Design the rear end of a 60 mm square servo motor's body: 50,000 a year, IP65, about 105 °C. From the joint face (z rearwards, x across, y up) it enters a 53.91 mm bore with a 51 x 1.5 O-ring and holds a sliding 26 x 8 mm bearing at z -8 to 0 (115 N), backed by a 40 N spring and shim, together 1.6 thick; a 3 mm dowel sits at (26, 17.2), and M3 screws at (26, -17.2) and quarter turns have their heads at z 5.7, while 8.5 mm screw heads on a 70 mm circle must pass outside. Inside, the winding's resin ends at z -4.6 round a 33 mm bore, the phase leads and their three live posts at radius 19 stand out of it to z -3.4, and a 14 mm magnet holder turns on the shaft at z 2.5 to 10. Behind, a cover of 53.1 mm bore with a 50 x 1.5 O-ring seats at z 9.5, and M2.5 screws at radius 20.3, z 12, hold an encoder board 47.4 across (0, 180, 270 degrees) and the cover (45 degrees and quarter turns); on top, 29.4 above the axis at z 4.8, x 3.5, sits a 9.2 x 20.2 mm socket with a 4 x 8 mm neck, an 8.4 x 11.2 mm gasket round it and M2 screws at ±7.4 across.

So many posts, holes and steps in so short a part call for a die casting, in A380, with its fits, faces and threads machined. It is turned from both sides. Inside the front spigot the web stands back at z -0.4, which leaves 3 mm of air to the live posts.

The bearing seat is 26.01 mm, so the outer ring can slide under the 40 N spring as the body grows. Its floor lies at z 1.6, the height of spring and shim.

Seven 5.6 mm posts run into the wall of the encoder's room. All end at z 12, so one turned plane serves both board and cover. A 47.6 mm register just behind it centres the board by its ears.

The outside has four ridges with the corners cut back to a radius of 29.9 mm, which lets the mounting screws pass. A notch in each side brings the M3 heads down to z 5.7.

The socket gets a milled flat and a 4.2 x 8.2 mm window. Its two screw holes are blind and lie outside the gasket, so they need no seal.

The part in build123d (millimetres):

```python
"""Rear bracket. A station is a distance along the shaft from the motor's mounting face; the joint face, z = 0 here, lies at station 72."""

import math
from build123d import *

FRAME = 60
JOINT_AT = 72  # housing to rear bracket
COVER_AT = 81.5
FLAT_HALF, RIDGE_HALF, SHOULDER_DROP = 15, 20.2, 0.5
RELIEF_R = 29.9  # ridges and relief clear the heads of the M5 mounting screws
BODY_SCREW_AT = (26, -17.2)  # one in each side, a quarter turn apart
BODY_SCREW_HOLE = 3.4
EAR_T, NOTCH_R = 5.7, 3.1
DOWEL_D = 3
DOWEL_DEPTH = 4.5
DOWEL_GRIP = 0.02
DOWEL_AT = (26, 17.2)
SPIGOT_L, SPIGOT_PLAY = 4, 0.03
GROOVE_W = 2
GROOVE_FROM = 0.9
SMALL_GROOVE_D, LARGE_GROOVE_D = 50.7, 51.6
LEAD_IN = 0.5
EDGE = 0.3
STOCK = 0.3  # on machined faces of the castings
DRAFT, CORE_DRAFT, CAST_RADIUS = 1.5, 3, 0.6
SMALL_THREAD = (2.5, 0.45, 5.5, 7)
REAR_BEARING = (10, 26, 8, 15.1)  # 6000
REAR_BEARING_AT = 64
BEARING_SLIDE = 0.01  # H6 in the bracket
WAVE_H = 1.4
SHIM_T = 0.2
REAR_SEAT_FLOOR = REAR_BEARING_AT + REAR_BEARING[2] + WAVE_H + SHIM_T
REAR_WALL_T, REAR_WALL_BORE = 1.5, 19
STATOR_D = 54
SHRINK_FIT = 0.09  # 0.035 is left with the housing at 110 C; heated to 180 C it is 0.11 wider than the stator
BOARD_AT = 84
REGISTER_D = 47.6
POST_R, POST_D = 20.3, 5.6
BOARD_TURNS, COVER_TURNS = (0, 180, 270), (45, 135, 225, 315)
COVER_SPIGOT_D = 52.8
COVER_SPIGOT_L = 4.5
SIGNAL_AT, SIGNAL_SEAT = (76.8, 3.5), 29.4
SIGNAL_BASE = (9.2, 20.2, 7.2)
SIGNAL_SCREWS = 14.8
SIGNAL_WINDOW, SIGNAL_WINDOW_R, SIGNAL_WINDOW_DEPTH = (4.2, 8.2), 1.6, 9.2
SIGNAL_THREAD = (2, 0.4, 4.1, 5)
BRACKET_L = COVER_AT - JOINT_AT


def polar(r, angle):
    return r * math.cos(math.radians(angle)), r * math.sin(math.radians(angle))


def turned(point, angle):
    """A point turned about the origin."""
    c, s = polar(1, angle)
    return point[0] * c - point[1] * s, point[0] * s + point[1] * c


def lean(depth, angle):
    return depth * math.tan(math.radians(angle))


def outline(corners, plane=Plane.XY):
    """A face through corners (x, y), or (x, y, radius) where the corner is rounded."""
    area = sum(a[0] * b[1] - b[0] * a[1] for a, b in zip(corners, corners[1:] + corners[:1]))
    with BuildSketch(plane) as face:
        Polygon(*[c[:2] for c in (corners if area > 0 else corners[::-1])], align=None)
        for x, y, radius in (c for c in corners if len(c) == 3):
            fillet(face.vertices().sort_by_distance((x, y, 0))[0], radius)
    return face.sketch


def section(corners):
    """Half the section of a round piece: corners are (radius, z)."""
    return outline(corners, Plane.XZ)


def slab(size, radius, z=0, at=(0, 0)):
    """A rounded rectangle at height z."""
    with BuildSketch(Plane.XY.offset(z)) as face:
        with Locations(at):
            RectangleRounded(size[0], size[1], radius)
    return face.sketch


def discs(places, d, z=0):
    with BuildSketch(Plane.XY.offset(z)) as face:
        with Locations(*places):
            Circle(d / 2)
    return face.sketch


def drafted(sketch, height, angle):
    """A sketch drawn out along z, its walls leaning in by the draft angle."""
    with BuildPart() as prisms:
        for face in sketch.faces():
            way = Vector(0, 0, math.copysign(1, height))
            prism = Solid.extrude(face, way * abs(height))
            walls = [f for f in prism.faces() if abs(f.normal_at().Z) < 0.5]
            add(prism.draft(walls, Plane(origin=face.center(), z_dir=way), angle))
    return prisms.part


def cored(sketch, depth, angle):
    """What a die's core takes away, from a sketch down: drafted walls and a rounded floor."""
    with BuildPart() as core:
        add(drafted(sketch, -depth, angle))
        fillet(core.edges().group_by(Axis.Z)[0 if depth > 0 else -1], CAST_RADIUS)
    return core.part


def tapped_hole(thread, flat=False):
    """What a blind tapped hole takes away, from z = 0 down."""
    d, pitch, tapped, drilled = thread
    core = (d - pitch) / 2
    point = 0 if flat else lean(core, 31)
    with BuildPart() as hole:
        revolve(section([(0, 0), (d / 2, 0), (d / 2, -tapped), (core, -tapped), (core, -drilled), (0, -drilled - point)]), Axis.Z)
    return hole.part


def spigot(d, groove_d, length, z, way):
    """Corners of a spigot with its O-ring groove and lead-in, from its shoulder at z to its end."""
    r, root = d / 2, groove_d / 2
    steps = [(r, 0), (r, GROOVE_FROM), (root, GROOVE_FROM), (root, GROOVE_FROM + GROOVE_W), (r, GROOVE_FROM + GROOVE_W),
             (r, length - LEAD_IN), (r - EDGE, length)]
    return [(radius, z + way * along) for radius, along in steps]


BODY_SCREWS = [turned(BODY_SCREW_AT, 90 * k) for k in range(4)]
BOARD_SCREWS = [polar(POST_R, a) for a in BOARD_TURNS]
COVER_SCREWS = [polar(POST_R, a) for a in COVER_TURNS]
SIGNAL_ENDS = [(0, j * SIGNAL_SCREWS / 2) for j in (-1, 1)]


def body_outline(z=0):
    """Four ridges with sloped shoulders on a round body: the outside of housing and bracket."""
    top = FRAME / 2
    ridge = [(RIDGE_HALF, top - SHOULDER_DROP, 1), (FLAT_HALF, top, 3), (-FLAT_HALF, top, 3), (-RIDGE_HALF, top - SHOULDER_DROP, 1)]
    bar = outline(ridge + [(-x, -y, r) for x, y, r in ridge])
    with BuildSketch(Plane.XY.offset(z)) as face:
        Circle(RELIEF_R)
        add(bar)
        add(bar, rotation=90)
        fillet([v for v in face.vertices() if abs(math.hypot(v.X, v.Y) - RELIEF_R) < 0.01], 2.5)
    return face.sketch


STATOR_SEAT_D = STATOR_D - SHRINK_FIT


def top_plane(z0, height=FRAME / 2):
    """The top of a body piece whose z = 0 lies at station z0: x is the station, y runs across."""
    return Plane(origin=(0, height, -z0), x_dir=(0, 0, 1), z_dir=(0, 1, 0))


def bracket_casting():
    """The die casting, with stock on what is turned. It parts at the joint face."""
    face, back = -STOCK, BRACKET_L + STOCK
    nose, spigot_end = REAR_BEARING_AT - JOINT_AT - STOCK, -SPIGOT_L - STOCK
    tail, post_top, web_front, web_back = BRACKET_L + COVER_SPIGOT_L + STOCK, BOARD_AT - JOINT_AT + STOCK, -0.4, 1.8
    seat, wall = REAR_SEAT_FLOOR - JOINT_AT - STOCK, REAR_SEAT_FLOOR - JOINT_AT + REAR_WALL_T
    with BuildPart() as casting:
        add(drafted(body_outline(face), back - face, DRAFT))
        # the two spigots
        revolve(section([(0, web_front), (24.3, web_front, 0.8), (24.5, spigot_end), (27.35, spigot_end), (27.5, face, 0.6), (28.5, face),
                         (28.5, back), (26.9, back, 0.6), (26.75, tail), (0, tail)]), Axis.Z)
        # the encoder's room, with posts for board and cover that run into its wall
        with BuildSketch(Plane.XY.offset(tail), mode=Mode.PRIVATE) as room:
            Circle(23.45)
            for angle in BOARD_TURNS + COVER_TURNS:
                with Locations(polar(POST_R + 2, angle)):
                    SlotOverall(POST_D + 4, POST_D, rotation=angle, mode=Mode.SUBTRACT)
            fillet([v for v in room.vertices() if math.hypot(v.X, v.Y) > 23], 1.4)
        add(cored(room.sketch, tail - web_back, DRAFT), mode=Mode.SUBTRACT)
        revolve(section([(0, post_top), (23.2, post_top, 0.6), (23.3, tail), (0, tail)]), Axis.Z, mode=Mode.SUBTRACT)
        # bearing boss
        revolve(section([(0, nose), (15.2, nose), (15.5, web_front, 0.8), (16.5, web_front), (16.2, web_back), (15.1, web_back, 0.6), (15, wall, 0.6), (0, wall)]), Axis.Z)
        revolve(section([(0, nose), (12.7, nose), (12.2, seat, 0.8), (REAR_WALL_BORE / 2, seat), (REAR_WALL_BORE / 2 + 0.15, wall), (0, wall)]), Axis.Z, mode=Mode.SUBTRACT)
        # cored holes in the ridges
        add(drafted(discs(BODY_SCREWS + [DOWEL_AT], 2.7, face), DOWEL_DEPTH - face, 2.5), mode=Mode.SUBTRACT)
        add(drafted(discs([turned(DOWEL_AT, 90 * k) for k in (1, 2, 3)], 3.2, face), 7.5, CORE_DRAFT), mode=Mode.SUBTRACT)
        # a notch in each side for the head of a body screw
        notch = slab((20, 20), NOTCH_R + 0.2, back, (BODY_SCREW_AT[0] + 9.8 - NOTCH_R, BODY_SCREW_AT[1] - 9.8 + NOTCH_R))
        for k in range(4):
            add(drafted(Rot(0, 0, 90 * k) * notch, EAR_T - back, CORE_DRAFT), mode=Mode.SUBTRACT)
    return casting.part


BRACKET_SPIGOT = spigot(STATOR_SEAT_D - SPIGOT_PLAY, LARGE_GROOVE_D, SPIGOT_L, 0, -1)
COVER_SPIGOT = spigot(COVER_SPIGOT_D, SMALL_GROOVE_D, COVER_SPIGOT_L, BRACKET_L, 1)
REAR_SEAT_R = (REAR_BEARING[1] + BEARING_SLIDE) / 2
REAR_SEAT = [(REAR_SEAT_R + LEAD_IN, REAR_BEARING_AT - JOINT_AT), (REAR_SEAT_R, REAR_BEARING_AT - JOINT_AT + LEAD_IN), (REAR_SEAT_R, REAR_SEAT_FLOOR - JOINT_AT)]
REGISTER = [(REGISTER_D / 2 + EDGE, BRACKET_L + COVER_SPIGOT_L), (REGISTER_D / 2, BRACKET_L + COVER_SPIGOT_L - EDGE), (REGISTER_D / 2, BOARD_AT - JOINT_AT)]

with BuildPart() as bracket:
    add(bracket_casting())
    # joint face, spigot and bearing seat
    revolve(section([(0, -10), (0, REAR_SEAT[-1][1]), *REAR_SEAT[::-1], (20, REAR_SEAT[0][1]), (20, -SPIGOT_L), *BRACKET_SPIGOT[::-1], (45, 0), (45, -10)]),
            Axis.Z, mode=Mode.SUBTRACT)
    # cover's face and spigot, and the register of the encoder board
    revolve(section([(45, BRACKET_L), *COVER_SPIGOT, *REGISTER, (0, REGISTER[-1][1]), (0, 20), (45, 20)]), Axis.Z, mode=Mode.SUBTRACT)
    with Locations(*BODY_SCREWS):
        Cylinder(BODY_SCREW_HOLE / 2, 2 * BRACKET_L, mode=Mode.SUBTRACT)
    with Locations(*[(*p, BOARD_AT - JOINT_AT) for p in BOARD_SCREWS + COVER_SCREWS]):
        add(tapped_hole(SMALL_THREAD), mode=Mode.SUBTRACT)
    extrude(discs([DOWEL_AT], DOWEL_D - DOWEL_GRIP), amount=DOWEL_DEPTH, mode=Mode.SUBTRACT)
    # seat, window and threads of the encoder socket
    with BuildSketch(top_plane(JOINT_AT, SIGNAL_SEAT)):
        with Locations(SIGNAL_AT):
            Rectangle(2 * BRACKET_L, SIGNAL_BASE[1] + 1)
    extrude(amount=1, mode=Mode.SUBTRACT)
    with BuildSketch(top_plane(JOINT_AT, SIGNAL_SEAT)):
        with Locations(SIGNAL_AT):
            RectangleRounded(*SIGNAL_WINDOW, SIGNAL_WINDOW_R)
    extrude(amount=-SIGNAL_WINDOW_DEPTH, mode=Mode.SUBTRACT)
    with Locations(*[top_plane(JOINT_AT, SIGNAL_SEAT).location * Pos(SIGNAL_AT) * Pos(p) for p in SIGNAL_ENDS]):
        add(tapped_hole(SIGNAL_THREAD), mode=Mode.SUBTRACT)

result = bracket.part
```
